The bracket carries a 2 kg laser welding head on a robot's tool flange. Use the centre of the flange's face as datum, with z pointing back into the robot, so the bracket lies at negative z.

The flange has four M5 threads on a 31.5 circle at 45°, a 12 H7 bore, and a 5 mm dowel at x = 15.75 that stands 7 out. Bore and dowel may be 0.04 out in distance.

The head hangs on an upright plate that lies against the plane x = 18.06, on its far side. That plate has clearance holes for M6 at z = −106, −127 and −148, and fits over two 4 mm dowels at z = −95.5 and −137.5. All five are at y = 23.25.

The wrist can put in at most 45 N m of bending and 21 N m of twist. The head must return to the same place after removal, and sag little in any pose. We make 150 a year.

Stiffness and true faces matter most here, so the bracket is milled from one block of 6061-T6, with no joint between its two faces.

A 10 thick flange plate carries a web that ends 156 from the flange. The web starts at y = 16.5, because the M5 heads reach 15.4. It is 13.5 thick and 34 wide. Even if the whole 45 N m bends it the weak way, the web's full width sees 45,000 / (34 x 13.5² / 6) = 44 MPa, and the flange plate beside it 45,000 / (56 x 10² / 6) = 48 MPa. The 2 kg head, held sideways, bends it by about 0.02 mm. Beyond z = −104 the web tapers.

A 12 mm pilot centres the bracket. The flange's dowel enters a blind slot that points at the pilot: it fixes the angle and forgives the 0.04 in distance. The web has three M6 threads and holds the two 4 mm dowels by a press fit.

The model, in CadQuery:

```python
"""Head bracket."""

import cadquery as cq

PLAY = 0.03  # off each spigot, for a sliding fit in its H7 seat
PRESS, SLIP = -0.03, 0.02  # on the hole that holds a dowel, and on the hole or slot that goes over it
DOWEL_FLOAT = 0.5  # each way along a slot

TOOL_PCD, TOOL_DOWEL_D = 31.5, 5
PILOT_D, PILOT_H = 12, 4
HEAD_AT = (51, -94, -99)  # the top of the head's mirror block on the beam's axis, from the flange's centre, in axes tilted 20° about x with the head; only x, the same in both, is used here
BLOCK_LEFT = -25
LOCATOR_T = 7.94
WEB_RIGHT = HEAD_AT[0] + BLOCK_LEFT - LOCATOR_T
WEB_LEFT, WEB_FRONT, WEB_BACK, WEB_L, BRACKET_T, BRACKET_R = -16, 16.5, 30, 156, 10, 28
BRACKET_HOLE_D = 5.5
BRACKET_DOWEL_OUT = 7  # the dowel is pushed home in the flange's hole, and the bracket's blind slot shuts it in
WEB_MIDDLE = (WEB_FRONT + WEB_BACK) / 2
WEB_HOLES = (-106, -127, -148)
HEAD_DOWEL = (4, 14)  # two in the web, and two more inside the welding head, keep the tool point when the head is refitted
WEB_DOWELS = (-95.5, -137.5)


def web_hole(z, d, depth, core, deep):
    """A hole in the web's right side, tapped or reamed to the depth, that ends in the drill's point."""
    return (
        cq.Workplane("XY", origin=(WEB_RIGHT, WEB_MIDDLE, z))
        .polyline([
            (0, 0),
            (0, d / 2),
            (-depth, d / 2),
            (-depth, core / 2),
            (-deep, core / 2),
            (-deep - 0.3 * core, 0),
        ])
        .close()
        .revolve(360, (0, 0, 0), (1, 0, 0))
    )


plate = (
    cq.Workplane("XY")
    .moveTo(-BRACKET_R, 0)
    .threePointArc((0, -BRACKET_R), (BRACKET_R, 0))
    .lineTo(BRACKET_R, WEB_BACK)
    .lineTo(-BRACKET_R, WEB_BACK)
    .close()
    .extrude(-BRACKET_T)
    .edges("|Z and >Y")
    .fillet(1)
)

web = (
    cq.Workplane("XZ", origin=(0, WEB_BACK, 0))
    .polyline([
        (-26.5, -5),
        (-26.5, -BRACKET_T),
        (WEB_LEFT, -BRACKET_T),
        (WEB_LEFT, -104),
        (2, -WEB_L),
        (WEB_RIGHT, -WEB_L),
        (WEB_RIGHT, -BRACKET_T),
        (26.5, -BRACKET_T),
        (26.5, -5),
    ])
    .close()
    .extrude(WEB_BACK - WEB_FRONT)
)
web = web.edges("|Y").edges("<Z").fillet(2)
web = web.edges("|Y").edges(cq.selectors.NearestToPointSelector((WEB_LEFT, WEB_MIDDLE, -104))).fillet(30)
web = (
    web.edges("|Y")
    .edges(cq.selectors.BoxSelector((-20, 0, -BRACKET_T - 1), (20, 40, -BRACKET_T + 1)))
    .fillet(8)
)

pilot = cq.Workplane("XY").circle((PILOT_D - PLAY) / 2).extrude(PILOT_H)

bracket = (
    plate.union(web)
    .union(pilot)
    .copyWorkplane(cq.Workplane("XY"))
    .polarArray(TOOL_PCD / 2, 45, 360, 4)
    .hole(BRACKET_HOLE_D, BRACKET_T + 1)
    .copyWorkplane(cq.Workplane("XY"))
    .pushPoints([(TOOL_PCD / 2, 0)])
    .slot2D(2 * DOWEL_FLOAT + TOOL_DOWEL_D + SLIP, TOOL_DOWEL_D + SLIP)
    .cutBlind(-(BRACKET_DOWEL_OUT + 0.5))
)

for z in WEB_HOLES:
    bracket = bracket.cut(web_hole(z, 6, 10, 5, 13))
for z in WEB_DOWELS:
    bracket = bracket.cut(web_hole(z, HEAD_DOWEL[0] + PRESS, 7.5, 3.8, 8.5))

result = bracket
```
